- Absorbs the swing of a loaded robot arm when it overruns its end position, once, and is then replaced.
- Two per robot, one for each direction: 800 a year, plus spares.
- Datum: the face of a fixed post. A sliding dog 44 mm thick rests with its middle 204 mm away and must move at least 50 mm before it touches the part.
- For the first 24 mm from the post there is a flat steel plate to rest on; beyond that the plate has a slot 56 mm wide. An M6 thread goes through the plate 12 mm from the post, in line with the slot's middle. A lug sweeps past 57 mm above the plate.
- Energy: 8.6 kJ with the load at the tool face, 9.4 kJ with its centre 300 mm further out.
- The post and dog are sized for about 100 kN.
- A fitter must be able to change it with a hand tool.

8.6 kJ at no more than 100 kN needs at least 86 mm of stroke at a nearly even force. A steel tube that folds up lengthwise gives that in little room, and a sawn length of stock tube costs almost nothing to replace.

The free space is 204 − 22 − 50 = 132 mm, so the tube is 130 long. At 50.8 mm across it passes under the lug with 6 mm to spare. With a 3.175 mm wall in S235 I estimate a folding force of 98 kN. Over 92 mm, about 70% of the length, that takes 9.0 kJ. It covers the first case by 5% and falls 0.4 kJ short of the second, so the swing must be slowed for loads held far out. The force is to be tested.

One 6.6 mm hole runs through both walls 12 mm from the post. It takes the single M6 screw and weakens the tube there, so the first fold starts at it.

The part in build123d (millimetres):

```python
"""Crush tube."""

import math
from functools import cache
from typing import NamedTuple
from build123d import *

STOCK = 3
LEAD = 1  # lead-in of milled seats
PITCH = {3: 0.5, 4: 0.7, 5: 0.8, 6: 1, 8: 1.25, 10: 1.5, 12: 1.75, 16: 2, 20: 2.5}
CLEAR = {3: 3.4, 4: 4.5, 5: 5.5, 6: 6.6, 8: 9, 10: 11, 12: 13.5, 16: 17.5, 20: 22}
COUNTERBORE = {6: 11, 8: 15, 10: 18, 12: 20, 16: 26, 20: 33}
DRILL_POINT, JIG_DRILL_POINT = 140, 118


class Holes(NamedTuple):
    way: str
    level: float
    points: list
    d: float
    depth: float
    kind: str = "drill"  # or "tap", "ream"
    blind: bool = False
    sink: tuple = (0, 0)  # counterbore or spot face: diameter, depth
    passage: float = 0  # the tapping drill goes on so far


class Seat(NamedTuple):
    way: str
    level: float
    at: tuple
    d: float
    depth: float
    open: float = 0  # the hole that is there before
    fit: bool = False  # H7
    lead_in: float = LEAD


class Facing(NamedTuple):
    way: str
    level: float
    at: tuple
    size: object  # a diameter, or two sides
    stock: float = 2 * STOCK
    open: float = 0


class Pocket(NamedTuple):
    way: str
    level: float  # of its floor
    at: tuple
    size: tuple
    depth: float
    corner: float = 10


class Spigot(NamedTuple):
    way: str
    level: float  # of its end
    d: float
    length: float
    root: float = 2.286


class BackFacing(NamedTuple):
    """The back of a flange, cut round the tube behind it."""
    way: str
    level: float
    outer: float
    inner: float
    stock: float = 12


class Turned(NamedTuple):
    """Steps along z from start: (diameter, up to z). leads: the edges, as (diameter, z), that have a larger chamfer."""
    start: float
    outside: list
    inside: list = ()
    edge: float = 0.5
    leads: dict = {}


def clear(way, level, points, size, depth, sunk=0, spot=None):
    return Holes(way, level, points, CLEAR[size], depth, sink=(spot or COUNTERBORE[size], sunk) if sunk else (0, 0))


def pilot_drill(holes):
    """Diameter and depth of the drill that goes first."""
    if holes.kind == "tap":
        return round(holes.d - PITCH[holes.d] + 0.01, 1), holes.passage or holes.depth + 3 * PITCH[holes.d] * holes.blind
    if holes.kind == "ream":
        return round(holes.d) - (0.2 if holes.d < 13 else 0.5), holes.depth + 2 * holes.blind
    return holes.d, holes.depth


def corners(a, b, at=(0, 0)):
    return [(at[0] + i * a / 2, at[1] + j * b / 2) for i, j in ((1, 1), (-1, 1), (-1, -1), (1, -1))]


def spot(way, level, point=(0, 0)):
    xyz = list(point)
    xyz.insert("XYZ".index(way[-1]), level)
    return Vector(*xyz)


def normal(way):
    return spot(way, -1 if way[0] == "-" else 1)


def face_plane(way, level, point=(0, 0)):
    return Plane(spot(way, level, point), x_dir=spot(way, 0, (1, 0)), z_dir=normal(way))


def outline(points):
    """A face with these corners; a third number rounds the corner."""
    ends = []
    for before, here, after in zip([points[-1], *points], points, [*points[1:], points[0]]):
        p = Vector(*here[:2])
        if len(here) < 3:
            ends.append((p,))
            continue
        a, b = (Vector(*before[:2]) - p).normalized(), (Vector(*after[:2]) - p).normalized()
        half = math.radians(a.get_angle(b)) / 2
        leg = here[2] / math.tan(half)
        ends.append((p + a * leg, p + (a + b).normalized() * here[2] * (1 / math.sin(half) - 1), p + b * leg))
    edges = []
    for here, after in zip(ends, [*ends[1:], ends[0]]):
        if len(here) == 3:
            edges.append(Edge.make_three_point_arc(*here))
        if (here[-1] - after[0]).length > 1e-6:
            edges.append(Edge.make_line(here[-1], after[0]))
    face = Face(Wire(edges))
    return face if face.normal_at().Z > 0 else outline(points[::-1])


def oblong(a, b, radius, at=(0, 0)):
    return outline([(*p, radius) for p in corners(a, b, at)])


def prism(face, axis, start, end, taper=0, edge=0):
    """The face swept along an axis; edge rounds the far end."""
    plane = {"X": Plane.YZ, "Y": Plane.XZ, "Z": Plane.XY}[axis]
    face, run = face.moved(Location(spot(axis, start)) * plane.location), spot(axis, end - start)
    solid = Solid.extrude(face, run)
    if taper:
        walls = [f for f in solid.faces() if abs(f.normal_at().dot(run.normalized())) < 0.5]
        solid = solid.draft(walls, Plane(spot(axis, start), z_dir=run), taper)
    return solid.fillet(edge, solid.faces().sort_by(Axis((0, 0, 0), run))[-1].edges()) if edge else solid


def spun(axis, points, at=(0, 0)):
    """A body of revolution; points are (radius, level) or (radius, level, rounding), from the axis to the axis."""
    half = outline(points).moved(Plane.XZ.location)
    return Solid.revolve(half, 360, Axis.Z).moved(face_plane("+" + axis, 0, at).location)


def rod(axis, d, start, end, at=(0, 0), taper=0):
    return spun(axis, [(0, start), (d / 2, start), (d / 2 - abs(end - start) * math.tan(math.radians(taper)), end), (0, end)], at)


def rim(steps, start, edge, sign, leads=()):
    """The points (radius, z) of a stepped outside (sign 1) or inside (-1), with its edges broken."""
    points = []
    for k, (d, end) in enumerate(steps):
        r = d / 2
        for z, into, other in ((start, 1, k - 1), (end, -1, k + 1)):
            drop = sign * (r - steps[other][0] / 2) if 0 <= other < len(steps) else r
            cut = min(leads[d, z] if (d, z) in leads else edge, drop, r)
            points += [(r - sign * cut, z), (r, z + into * cut)][::into] if cut > 0 else [(r, z)]
        start = end
    return [p for p, q in zip(points, [*points[1:], None]) if q is None or math.dist(p, q) > 1e-6]


def half_section(piece):
    outer = rim(piece.outside, piece.start, piece.edge, 1, piece.leads)
    inner = rim(piece.inside or [(0, outer[-1][1])], piece.start, piece.edge, -1, piece.leads)
    return outline(outer + inner[::-1]).moved(Plane.XZ.location)


def cutters(feature, point=DRILL_POINT):
    """The metal that a feature takes away."""
    if isinstance(feature, Holes):
        d, depth = pilot_drill(feature)
        points = [(0, 0), (feature.sink[0] / 2, 0), (feature.sink[0] / 2, -feature.sink[1])] if feature.sink[1] else [(0, 0)]
        wide = depth if feature.kind == "ream" and point == JIG_DRILL_POINT else feature.depth  # in the jig a reamer goes to the bottom
        points += [(feature.d / 2, -feature.sink[1]), (feature.d / 2, -wide)]
        if depth > feature.depth:
            points += [(d / 2, -z) for z in sorted({wide, depth})]
        points += [(0, -depth - feature.blind * d / 2 / math.tan(math.radians(point / 2)))]
        tool = spun("Z", points)
        return [tool.moved(face_plane(feature.way, feature.level, p).location) for p in feature.points]
    if isinstance(feature, BackFacing):
        tool = Solid.revolve(outline(corners((feature.outer - feature.inner) / 2, feature.stock, ((feature.outer + feature.inner) / 4, -feature.stock / 2))).moved(Plane.XZ.location), 360, Axis.Z)
        return [tool.moved(face_plane(feature.way, feature.level).location)]
    if isinstance(feature, Spigot):
        r, out, foot = feature.d / 2, feature.d / 2 + 16, -feature.length
        tool = Solid.revolve(outline([(r - LEAD, 0), (r, -LEAD), (r, foot, feature.root), (out, foot), (out, 0)]).moved(Plane.XZ.location), 360, Axis.Z)
        return [tool.moved(face_plane(feature.way, feature.level).location)]
    if isinstance(feature, Pocket):
        tool = prism(oblong(*feature.size, feature.corner), "Z", 0, feature.depth)
    elif isinstance(feature, Seat):
        r = feature.d / 2
        tool = spun("Z", [(0, 0), *([(r + feature.lead_in, 0), (r, -feature.lead_in)] if feature.fit and feature.lead_in else [(r, 0)]), (r, -feature.depth), (0, -feature.depth)])
    elif isinstance(feature.size, tuple):
        tool = prism(outline(corners(*feature.size)), "Z", 0, feature.stock)
    else:
        tool = rod("Z", feature.size, 0, feature.stock)
    return [tool.moved(face_plane(feature.way, feature.level, feature.at).location)]


def machine(*features, point=DRILL_POINT):
    """Cuts the features from the part being built."""
    for kind in (Facing, BackFacing, Pocket, Spigot, Seat, Holes):
        for way in sorted({feature.way for feature in features if isinstance(feature, kind)}):
            add([tool for feature in features if isinstance(feature, kind) and feature.way == way for tool in cutters(feature, point)], mode=Mode.SUBTRACT)


CRUSH_D = 50.8
CRUSH_WALL = 3.175
CRUSH_LENGTH = 130
CRUSH_SCREW = 12  # from the post; the first fold starts at its hole
CRUSH_HOLE = clear("+X", CRUSH_D / 2, [(0, CRUSH_SCREW)], 6, CRUSH_D)


@cache
def make_crush_tube():
    return turned_piece(Turned(0, [(CRUSH_D, CRUSH_LENGTH)], [(CRUSH_D - 2 * CRUSH_WALL, CRUSH_LENGTH)], 0), CRUSH_HOLE)


def turned_piece(shape, *holes):
    with BuildPart() as part:
        revolve(half_section(shape), Axis.Z)
        if holes:
            machine(*holes)
    return part.part


result = make_crush_tube()
```
